- Carries the type marking on the roof of a micro servo.
- The flat area free for it is 10.7 mm across the case and 8.2 mm along it. Beyond that lie the roof's rounded edges on three sides and the blended foot of a gear tower on the fourth.
- The surface is smooth moulded nylon.
- Handling, dust and vibration must not lift it; it sees no rain.
- It is placed by hand at the end of assembly, without a jig.
- 50,000 a year.

A self-adhesive PET film does this without adding a fixing or noticeable weight, and at this number it is die cut from the roll.

The label is 10.2 × 7.2 mm. That leaves 0.25 mm at each side and 0.5 mm at each end when it is centred, so a small error by hand still keeps it off the rounded edges and the tower's foot, where the film would bridge a curve and start to peel.

The corners are rounded to 0.5 mm, because a sharp corner is the first place that a finger lifts. At 0.1 mm the film is thin enough to lie flat and still stiff enough to place.

The part in FreeCAD (millimetres):

```python
"""Label."""

import FreeCAD as App
import Part
from FreeCAD import Vector

LABEL_W = 10.2
LABEL_L = 7.2
LABEL_T = 0.1
FILM_CORNER = 0.5

sheet = Part.makeBox(LABEL_W, LABEL_L, LABEL_T, Vector(-LABEL_W / 2, -LABEL_L / 2, 0))
corners = [e for e in sheet.Edges if abs(e.CenterOfMass.z - LABEL_T / 2) < 1e-6]
sheet = sheet.makeFillet(FILM_CORNER, corners)

result = sheet
Part.show(result)
```
